- Links two belt stages that turn a robot's tool; it stands vertically.
- Heights are from the lower edge of the lower belt's track.
- Two 6000 bearings (10 × 26 × 8) at 19.5 to 27.5 and 44 to 52. A spacer parts their outer rings.
- Lower pinion: bore 8 H7, from −1 to 17, held by a press fit with retaining compound. Nothing may project below it.
- Upper wheel: bore 8 H7, from 54.5 to 95, clamped, with a parallel key 2 × 2 × 20 centred at 72.5. Its keyway reaches 5 mm from the axis.
- Torque ±3 N·m at peak, without play. Belt pull 350 N at 8 and 105 N at 77.5, both the same way.
- About 1,040 rpm; 600 a year.

The pinion end is bent hardest. At its shoulder, 9 mm from the belt's centre, 350 N bends a Ø8 section with 63 MPa, and 3 N·m adds 30 MPa of shear. C45 carries that with room to spare.

A Ø13 collar, 16.5 long, parts the inner rings, so each bearing is pressed on from its own end. The journals are drawn at 10 and ground to k5 for this. Short Ø9.8 necks beyond the journals let the bearings pass and give pinion and wheel a shoulder.

The two 8 mm seats differ. The pinion's is 8.02 for the press fit, the wheel's 7.99 so that it slides on before clamping. H7 and r6 can leave the pinion as little as 4 µm of interference, which roughness may take up, so it is pressed on with retaining compound; 3 N·m shears that with only 1.7 MPa. Journals and seats are ground in one holding, between centres, so both pulleys run true to the bearings. Plain ends would give the centres nothing to bear in, so each has a 60° centre hole, drilled 1.6, 3.35 wide at the mouth and 3.5 deep. The keyseat is milled 1.2 mm deep. The lower end stops at −0.8, inside the pinion.

CAD program (CadQuery, mm):

```python
"""Intermediate shaft."""

from math import radians, tan
import cadquery as cq

LEAD_IN = 0.5
FORE_TOP = 239 + 49
NARROW = 11
WIDE = 16
RIM_T = 1
CLAMP_H = 12
SHAFT_KEY = 2
SHAFT_KEY_LONG = 20
SHAFT_KEY_AT = 0.5
SHAFT_KEY_TOP = 4.8
PINION_SEAT, WHEEL_SEAT = 8.02, 7.99  # both ground, for bores of 8 H7: r6, a press fit, and g6 under the clamp
SECOND_Z = 249
FIRST_Z = 321
CARRIER_T = 6
WHEEL_TAIL = 17.5
BEARING_BORE = 10
BEARING_W = 8
BEARING_SEAT = 1.5
HOUSING_T = 7
HOUSING_NOSE = 27
HOUSING_Z = FORE_TOP + CARRIER_T
SHAFT_COLLAR = 13
SHAFT_NECK = 9.8
CENTRE_HOLE = (1.6, 3.35, 3.5)  # bore, mouth and depth; journals and seats are ground between these
SHAFT_END, SHAFT_LOW, SHAFT_WHEEL = 0.2 - RIM_T, WIDE + RIM_T, FIRST_Z - SECOND_Z
SHAFT_HIGH, SHAFT_LONG = SHAFT_WHEEL - WHEEL_TAIL, SHAFT_WHEEL + NARROW + CLAMP_H
SHAFT_SEATS = (HOUSING_Z - HOUSING_NOSE + BEARING_SEAT - SECOND_Z, HOUSING_Z + HOUSING_T - BEARING_W - SECOND_Z)


def turned(points):
    """Revolves a half section (radius, z) about Z."""
    return cq.Workplane("XZ").polyline(points).close().revolve(360, (0, 0, 0), (0, 1, 0))


def key_shape(size, long, middle, crest):
    """A round-ended key on the +X side of a shaft."""
    return cq.Workplane("YZ", origin=(crest - size, 0, middle)).slot2D(long, size, 90).extrude(size)


def shaft_outline():
    neck, journal = SHAFT_NECK / 2, BEARING_BORE / 2
    low, high = SHAFT_SEATS
    steps = [(PINION_SEAT / 2, SHAFT_END, SHAFT_LOW), (neck, SHAFT_LOW, low), (journal, low, low + BEARING_W), (SHAFT_COLLAR / 2, low + BEARING_W, high),
             (journal, high, high + BEARING_W), (neck, high + BEARING_W, SHAFT_HIGH), (WHEEL_SEAT / 2, SHAFT_HIGH, SHAFT_LONG)]
    return [(0, SHAFT_END), *[(r, z) for r, z0, z1 in steps for z in (z0, z1)], (0, SHAFT_LONG)]


def centre_hole(end, way):
    """A 60 degree centre hole in the end at that height; way is 1 or -1, into the shaft."""
    bore, mouth, deep = CENTRE_HOLE
    cone, tip = (mouth - bore) / 2 / tan(radians(30)), bore / 2 / tan(radians(60))
    return turned([(0, end), (mouth / 2, end), (bore / 2, end + way * cone), (bore / 2, end + way * (deep - tip)), (0, end + way * deep)])


result = (
    turned(shaft_outline())
    .faces("<Z or >Z").edges().chamfer(LEAD_IN)
    .cut(key_shape(SHAFT_KEY, SHAFT_KEY_LONG, SHAFT_WHEEL + SHAFT_KEY_AT, SHAFT_KEY_TOP))
    .cut(centre_hole(SHAFT_END, 1))
    .cut(centre_hole(SHAFT_LONG, -1))
)
```
